- 600 a year, three in each welded base of a palletizing robot.
- Each joins two side beams, 150 high x 50 wide, whose inner faces are 740 mm apart.
- A 5 mm deck lies on the side beams' tops and is welded to this piece too.
- Two of the three hold a 340 mm square, 15 mm thick seat plate between them, centred on their length. The robot's pedestal is bolted to it. The third closes the rear of the base, and two castor plates are welded to it, 300 mm either side of the middle.
- Worst load: 4 kN up or down at midspan, from the robot's peak torque and weight.
- The whole frame is welded, then powder coated. It stands indoors.

The side beams set the height and the gap, so the section's width and wall are what is left to choose. I use the same 150 x 50 x 3 S235 tube as the side beams: one stock size, and tops and undersides line up for the deck and the welds. It is sawn square to 740 mm.

As a simply supported beam it sees 4,000 x 740 / 4 = 740 Nm. At the weakest section, midspan, that gives about 20 MPa. The depth mainly keeps the robot's seat stiff.

Welding closes both ends, and trapped air would expand and blow through the last seam. One 8 mm vent in the middle of the underside lets it out. All three pieces are the same, including the one at the rear that carries less.

CAD program (CadQuery, mm):

```python
"""Cross beam."""

import cadquery as cq

DECK_W = 840
BASE_TUBE = (150, 50, 3)  # high, wide, wall

high, wide, wall = BASE_TUBE
length = DECK_W - 2 * wide

bore = (
    cq.Workplane("XY")
    .box(length, wide - 2 * wall, high - 2 * wall)
    .edges("|X")
    .fillet(wall)
)

# a vent for welding
vent = cq.Workplane("XY", origin=(0, 0, -high / 2)).circle(8 / 2).extrude(wall)

result = (
    cq.Workplane("XY")
    .box(length, wide, high)
    .edges("|X")
    .fillet(2 * wall)
    .cut(bore)
    .cut(vent)
)
```
